This tray carries a 12 kg benchtop coater on four M6 feet. Datum: spindle axis; x right, y back, mm; top face z 20. M5 and M6 come from below.

- Feet: (±100,-138), (±100,82)
- Motor stand, 130 square: M5 (±52,0), (0,±52)
- Deck screws M6, passing through: (±34,±50)
- Vacuum joint, 76 across, drops out on the axis; its cover: M5 (-35,-35), (35,35)
- Hood lip, y -187 to -162: M5 x -90/0/90, y -172
- Rear panel foot, y 101 to 123: M5 x -70/0/70, y 111
- Heat block: M5 (-35,-110), (5,-110)
- Valve bracket: M5 (77,±14)
- Circuit board standoffs, 4.2 shank: x -65/55, y -147/-81
- Earth stud M4: (-78,35)
- Resistor M3: (-112.7,-109.85), (-91.3,-70.15)
- Cable saddles M3: (-100,5), (-100,-35), (76,-50), (105,10), (86,-108), (-35,85)

Cooling air leaves under the board. Housing sides: x ±127. Yearly: 300.

Everything stands on this floor, so it must be stiff and full of accurately placed holes. I laser cut it from 3 mm S235, bend up two walls and zinc plate it.

The walls stand 25 mm high from the underside. On their own they have 2 x 3 x 25³/12 = 7,800 mm⁴, against 570 for the flat floor. They lie at x ±126, 1 mm inside the housing, and run only from y -158 to 98, which keeps them clear of the hood's lip and the rear panel's foot. There the floor continues as flat tongues to y -181 and 122.

The hatch is 80 mm, 2 mm clear all round the joint. M5 holes are 6.5 mm for the hood, rear panel, motor stand and cover, which leaves room to line these up, and 5.5 mm at the heat block and valve bracket. The deck screws get 8 mm. M3 threads are tapped straight into the sheet: six pitches in 3 mm. Thirteen slots of 4 x 32 mm under the board let the air out.

CAD program (CadQuery, mm):

```python
"""Chassis tray."""

from math import cos, radians, sin
import cadquery as cq

CLEAR = {3: 3.4, 4: 4.5, 5: 5.5, 6: 6.6}  # ISO 273 medium
COARSE_M5, COARSE_M6 = 6.5, 8  # for screws that meet across bends
CLINCH = {5: (6.4, 8.7, 2), 6: (8.7, 11, 4)}  # self-clinching nuts: hole, body, height
STANDOFF_D = 4.2  # clinch standoff M3
WIDTH = 260
FLOOR_Z = 20
SIDE_T = 3
INSIDE_X = WIDTH / 2 - SIDE_T
FRONT_SCREWS = [(x, -172) for x in (-90, 0, 90)]
TRAY_T, TRAY_R = 3, 6
TRAY_Z = FLOOR_Z - TRAY_T
TRAY_X, TRAY_TONGUE_X, TRAY_WALL_Z = INSIDE_X - 1, 118, 42
TRAY_Y, TRAY_WALL_Y = (-181, 122), (-158, 98)
FEET = [(x, y) for y in (-138, 82) for x in (-100, 100)]
REAR_FOOT_SCREWS = [(x, 111) for x in (-70, 0, 70)]
EARTH_AT = (-78, 35)
TIE_MOUNTS = [(-100, 5), (-100, -35), (76, -50), (105, 10), (86, -108), (-35, 85)]
HATCH_D = 80
COVER_W = 86
COVER_R = 8
POST_PITCH = 100
BASE_SCREW_R = 52
DECK_SCREW_X = 34
DECK_SCREWS = [(x * DECK_SCREW_X, y * POST_PITCH / 2) for y in (-1, 1) for x in (-1, 1)]
DRIVER_AT = (-5, -114)
DRIVER_HOLES = [(x, y) for y in (-33, 33) for x in (-60, 60)]
DRIVER_POSTS = [(DRIVER_AT[0] + x, DRIVER_AT[1] + y) for x, y in DRIVER_HOLES]
SPREADER_AT = (-15, -110)
SPREADER_PITCH = 40
RESISTOR_AT = (-102, -90)
RESISTOR_HOLES = [(-10.7, -19.85), (10.7, 19.85)]
VENT_W = 4
TRAY_VENTS_AT, TRAY_VENT_L, TRAY_VENT_PITCH, TRAY_VENT_COUNT = (DRIVER_AT[0], -141), 32, 8, 13
VACUUM_X = 105
VALVE_W = 22
VALVE_BRACKET_X = VACUUM_X - VALVE_W / 2
VALVE_BRACKET_SCREWS = [(-17, y) for y in (-14, 14)]  # from the bracket's heel


def bolt_circle(radius, start=0, count=4):
    return [(radius * cos(radians(start + k * 360 / count)), radius * sin(radians(start + k * 360 / count))) for k in range(count)]


def slab(length, y_range, z0, z1):
    """A rectangular block, centred in x, between two y and two z positions."""
    return cq.Workplane("XY", origin=(0, y_range[0], z0)).box(
        length, y_range[1] - y_range[0], z1 - z0, centered=(True, False, False)
    )


BASE_SCREWS = bolt_circle(BASE_SCREW_R)
COVER_SCREWS = [(k * (COVER_W / 2 - COVER_R),) * 2 for k in (-1, 1)]
SPREADER_SCREWS = [(SPREADER_AT[0] + k * SPREADER_PITCH / 2, SPREADER_AT[1]) for k in (-1, 1)]
BRACKET_SCREWS = [(VALVE_BRACKET_X + x, y) for x, y in VALVE_BRACKET_SCREWS]
RESISTOR_SCREWS = [(RESISTOR_AT[0] + x, RESISTOR_AT[1] + y) for x, y in RESISTOR_HOLES]

# folded floor and side walls, then the tongues at front and rear
walls = slab(2 * TRAY_X, TRAY_WALL_Y, TRAY_Z, TRAY_WALL_Z).edges("|Y and <Z").fillet(TRAY_R)
inside = slab(2 * (TRAY_X - TRAY_T), TRAY_WALL_Y, FLOOR_Z, TRAY_WALL_Z).edges("|Y and <Z").fillet(TRAY_R - TRAY_T)
tray = walls.cut(inside).union(slab(2 * TRAY_TONGUE_X, TRAY_Y, TRAY_Z, FLOOR_Z))

tray = (
    tray.copyWorkplane(cq.Workplane("XY", origin=(0, 0, FLOOR_Z)))
    .pushPoints([(0, 0)]).hole(HATCH_D)
    .pushPoints(FEET).hole(CLINCH[6][0])
    .pushPoints(DECK_SCREWS).hole(COARSE_M6)
    .pushPoints(FRONT_SCREWS + REAR_FOOT_SCREWS + BASE_SCREWS + COVER_SCREWS).hole(COARSE_M5)
    .pushPoints(SPREADER_SCREWS + BRACKET_SCREWS).hole(CLEAR[5])
    .pushPoints(DRIVER_POSTS).hole(STANDOFF_D)
    .pushPoints([EARTH_AT]).hole(4)  # clinch stud M4
    .pushPoints(RESISTOR_SCREWS + TIE_MOUNTS).hole(3)  # tapped M3
)

vents = (
    cq.Workplane("XY", origin=(*TRAY_VENTS_AT, TRAY_Z))
    .rarray(TRAY_VENT_PITCH, 1, TRAY_VENT_COUNT, 1)
    .slot2D(TRAY_VENT_L, VENT_W, 90)
    .extrude(TRAY_T)
)

result = tray.cut(vents)
```
